This piece holds the head of one wooden swing leg and is welded to the steel sleeve above it. The sleeve is a 95.25 mm square tube, 160 mm long, with 4 mm corner radii.

Datum is the middle of the sleeve's underside. The leg lies in a plane through that point, leaning 15 degrees out from the vertical, and spreads 30 degrees from that plane's upright line. The middle of its head is 34 mm out from the datum and 6 mm below it, measured in the plane. A mirrored socket for the second leg meets this one at the sleeve's centre plane.

The leg is 70 mm square pine with 7 mm eased edges, and may swell by 2.5 %. It pushes with up to 650 N and pulls with 210 N. Rain must run out. Yearly need: 4,000 of this hand. The leg must not rattle.

A swelling leg needs clearance, and clearance rattles. A closed tube clamps one side only, so I fold a channel that is open toward the other leg and let the screws draw its cheeks in. It is 72 mm wide inside, which leaves 1 mm of air a side. Return lips 12 mm wide keep the leg from leaving through the open side.

The material is 2.28 mm S235 sheet, punched flat and bent four times. The cheeks are notched to fit round the sleeve's side and under its floor, and cut off where they meet the other socket. The leg's push goes straight into the sleeve above its head.

The channel is 185 mm long and open at the bottom, so it drains. Each cheek has one 10 mm hole for an 8 × 60 mm coach screw, 90 and 150 mm below the web's top. Opposite each other, two such screws would collide inside a 70 mm leg.

The model, in CadQuery:

```python
"""Socket A. A lipped channel, open toward the other leg, so that the screws can draw its cheeks in on the wood.

Origin: the middle of the web's top, on its inner face. From the middle of the sleeve's underside that is 47.6 out and 39.3 up,
measured in the leaning plane. y points away from the other leg, z up the leg.
"""

import cadquery as cq
from math import cos, radians, sin, tan

LEAN, SPREAD = 15, 30  # each A-frame leans out along the beam; each leg spreads fore or aft
LEG = 70
SLEEVE = 95.25
SLEEVE_R = 4
SHEET, BEND_R, LIP_R = 2.28, 2.5, 3  # 13 gauge
SOCKET, SOCKET_L, LIP = LEG + 2, 185, 12  # inside width, with room for coat and swelling; length; outside width of the return lips
SEAM = 38  # the socket's web meets the sleeve this far above its underside
SOCKET_SCREWS = {1: 150, -1: 90}  # cheek: distance from the web's top; staggered, so that the screws pass
COACH_HOLE = 10
cos_l, sin_l = (f(radians(LEAN)) for f in (cos, sin))
cos_s, sin_s, tan_s = (f(radians(SPREAD)) for f in (cos, sin, tan))
LIP_TOP = ((SOCKET + SHEET) * cos_s - SLEEVE / 2) / sin_s  # where the lips of two sockets meet


def cheek_top(outward):
    """(y, z) of a cheek's upper edge: down the sleeve's side, under its floor, down the mitre against the other socket."""
    floor = (SEAM + (SOCKET / 2 + SHEET if outward else -SOCKET / 2) * sin_l) / cos_l
    notch = [(-y * cos_s - floor * sin_s, y * sin_s - floor * cos_s) for y in (0, SLEEVE / 2)]
    return [(-BEND_R, -BEND_R / tan_s), *notch, (BEND_R - SOCKET, ((BEND_R - SOCKET) * cos_s + SLEEVE / 2) / sin_s)]


hand = 1

section = cq.Workplane("XY", origin=(0, -SOCKET / 2, 0))
bore = section.rect(SOCKET, SOCKET).extrude(-SOCKET_L).edges("|Z").fillet(BEND_R)
mouth = section.center(0, -SOCKET / 2).rect(SOCKET + 2 * SHEET - 2 * LIP, SOCKET).extrude(-SOCKET_L)
corners = cq.Workplane("XY").rarray(SOCKET, 1, 2, 1).rect(2 * BEND_R, 2 * BEND_R).extrude(-BEND_R / tan_s)

socket = (
    section.rect(SOCKET + 2 * SHEET, SOCKET + 2 * SHEET)
    .extrude(-SOCKET_L)
    .edges("|Z")
    .fillet(BEND_R + SHEET)
    .cut(bore)
    .cut(mouth)
    .cut(corners)
)

for cheek, drop in SOCKET_SCREWS.items():
    top = cheek_top(cheek == hand)
    notch = (
        cq.Workplane("YZ")
        .polyline([*top, (BEND_R - SOCKET, -LIP_TOP), (-2 * SOCKET, -LIP_TOP), (-2 * SOCKET, 0), (-BEND_R, 0)])
        .close()
        .extrude(cheek * SOCKET)
        .edges(cq.selectors.NearestToPointSelector((cheek * SOCKET / 2, *top[1])))
        .fillet(SLEEVE_R)
    )
    screw_hole = (
        cq.Workplane("YZ", origin=(cheek * SOCKET / 2, -LEG / 2, -drop))
        .circle(COACH_HOLE / 2)
        .extrude(cheek * 2 * SHEET)
    )
    socket = socket.cut(notch).cut(screw_hole)

result = socket.edges("|Y and <Z").filter(lambda e: e.Length() < 2 * SHEET).fillet(LIP_R)
```
